- Removable lid over the equipment bay of a UAV. It comes off at every battery or camera change.
- Datum: x aft from the nose, z up from the body's joint line.
- The opening's edge is level at z = 110 mm from about x = 95 to x = 765, where it turns up and over the body. The body there is about 166 mm high.
- Half width of the body's outside at that edge: 19 mm at x = 100, 91 at 220, 113 at 380. The body's skin is 1.6 mm thick, and the lid must lie flush with it.
- Ledges under the edge have M3 threads at x = 250, 480 and 720, z = 119, on both sides.
- Leads inside reach z = 120.
- Air at 110 km/h lifts it with about 40 N. Strong sun; 60 a year.

Flushness settles the wall: at 1.6 mm, like the skin beside it, the lid can rest on the same ledges without a step. It is one vacuum-formed ASA sheet, which weathers well and needs only a simple tool.

The crown rises to 195 mm at x = 380 and falls smoothly to the body's height at the rear, well clear of the leads. The sides lean in by more than 20 degrees, so the lid releases easily from the tool. A gap of 0.4 mm all along the edge lets the lid drop in without rubbing.

Six holes of 3.4 mm take M3 screws, square to the surface. The 40 N of suction is under 7 N a screw, so their number is set by keeping the long edges down, at a pitch of 230 to 240 mm.

The part in CadQuery (millimetres):

```python
"""Canopy."""

import math
import cadquery as cq

CLEAR = {3: 3.4, 4: 4.5, 5: 5.5, 6: 6.6}  # clearance holes, ISO 273
SIDES = (-1, 1)
POD_START, POD_END, POD_WALL, POD_DRAFT = 12, 1410, 1.6, 3
POD_ROWS = [  # x, half width, height, depth, fullness above, fullness below
    (0, 0, 0, 0, 0.1, 0.1),
    (25, 43, 48, 37, 0.1, 0.2),
    (100, 88, 113, 74, 0.1, 0.4),
    (220, 121, 173, 98, 0.15, 0.6),
    (380, 138, 195, 111, 0.25, 0.8),
    (600, 140, 180, 118, 0.45, 0.9),
    (800, 137, 164, 119, 0.65, 0.9),
    (1000, 131, 156, 111, 0.8, 0.9),
    (1200, 120, 152, 87, 0.85, 0.9),
    (1410, 102, 150, 46, 0.85, 0.9),
]
SEAM = 0.4
CANOPY_END, CANOPY_SILL = 765, 110
CANOPY_SCREW_X, CANOPY_SCREW_Z = (250, 480, 720), 119


def sin(degrees):
    return math.sin(math.radians(degrees))


def spline_at(xs, ys, x):
    """The natural cubic spline through xs and ys, at x."""
    n = len(xs) - 1
    h = [b - a for a, b in zip(xs, xs[1:])]
    up, rest, bend = [0] * n, [0] * n, [0] * (n + 1)
    for i in range(1, n):
        pivot = 2 * (h[i - 1] + h[i]) - h[i - 1] * up[i - 1]
        up[i] = h[i] / pivot
        rest[i] = (6 * ((ys[i + 1] - ys[i]) / h[i] - (ys[i] - ys[i - 1]) / h[i - 1]) - h[i - 1] * rest[i - 1]) / pivot
    for i in range(n - 1, 0, -1):
        bend[i] = rest[i] - up[i] * bend[i + 1]
    i = min(max(sum(v <= x for v in xs) - 1, 0), n - 1)
    a, b = (xs[i + 1] - x) / h[i], (x - xs[i]) / h[i]
    return a * ys[i] + b * ys[i + 1] + ((a**3 - a) * bend[i] + (b**3 - b) * bend[i + 1]) * h[i] ** 2 / 6


def row_at(rows, x, inset=0, sizes=3, warp=float):
    """A table's row at x; its first sizes are taken inset further in, square to the surface."""
    xs = [warp(r[0]) for r in rows]
    columns = [[r[k] for r in rows] for k in range(1, len(rows[0]))]
    row = [spline_at(xs, c, warp(x)) for c in columns]
    slopes = [(spline_at(xs, c, warp(x + 0.01)) - v) / 0.01 for c, v in zip(columns[:sizes], row)]
    return [v - inset * math.hypot(1, s) for v, s in zip(row, slopes)] + row[sizes:]


def steps(first, last, count):
    return [first + (last - first) * k / (count - 1) for k in range(count)]


def on_curve(poles, t):
    n = len(poles) - 1
    return [sum(math.comb(n, k) * t**k * (1 - t) ** (n - k) * p[i] for k, p in enumerate(poles)) for i in range(len(poles[0]))]


def crossing(poles, axis, value, first=0.0, last=1.0):
    """The point of a Bezier curve at which one coordinate has that value."""
    rising = on_curve(poles, last)[axis] > on_curve(poles, first)[axis]
    for _ in range(36):
        t = (first + last) / 2
        first, last = (t, last) if (on_curve(poles, t)[axis] < value) == rising else (first, t)
    return on_curve(poles, t)


def arch(half, high, fullness, shoulder, rise=0.9):
    """Poles (y, z) of half a cross-section. Fullness 0.1 is an ellipse, 1 nearly a box."""
    side = [(half, 0), (shoulder, rise * high), (fullness * shoulder, (1.6 - rise / 2) * high)]
    return [(-y, z) for y, z in side] + side[::-1]


def across(x, poles):
    return cq.Edge.makeBezier([cq.Vector(x, y, z) for y, z in poles])


def closed(first, second):
    """Two curves that run side by side, joined at their ends."""
    return cq.Wire.assembleEdges(
        [
            first,
            cq.Edge.makeLine(first.endPoint(), second.endPoint()),
            second,
            cq.Edge.makeLine(second.startPoint(), first.startPoint()),
        ]
    )


def pod_arch(x, inset=0):
    half, high, _, above, _ = row_at(POD_ROWS, x, inset, warp=math.sqrt)
    return arch(half, high, above, half - 0.9 * high * sin(POD_DRAFT))


POD_STATIONS = steps(0, POD_START, 5)[1:-1] + [root**2 for root in steps(math.sqrt(POD_START), math.sqrt(POD_END), 34)]


def pod_shell(outer=0, inner=POD_WALL):
    return cq.Solid.makeLoft([closed(across(x, pod_arch(x, outer)), across(x, pod_arch(x, inner))) for x in POD_STATIONS])


def on_pod(x, z, side=1):
    """A plane on the pod's skin, at a given z, tangent to it."""

    def point(x, shift=0):
        v, w = crossing(pod_arch(x), 1, z + shift, 0.5, 1)
        return cq.Vector(x, side * v, w)

    along = point(x + 0.5) - point(x - 0.5)
    normal = along.cross(point(x, 0.5) - point(x, -0.5))
    return cq.Plane(point(x), along, normal)


CANOPY_SCREWS = [on_pod(x, CANOPY_SCREW_Z, side) for x in CANOPY_SCREW_X for side in SIDES]

room = cq.Workplane(origin=(SEAM, -150, CANOPY_SILL + SEAM)).box(
    CANOPY_END - 2 * SEAM, 300, 220 - CANOPY_SILL - SEAM, centered=False
)
result = cq.Workplane(obj=pod_shell()).intersect(room)
for place in CANOPY_SCREWS:
    result = result.cut(cq.Workplane(place).circle(CLEAR[3] / 2).extrude(5, both=True))
```
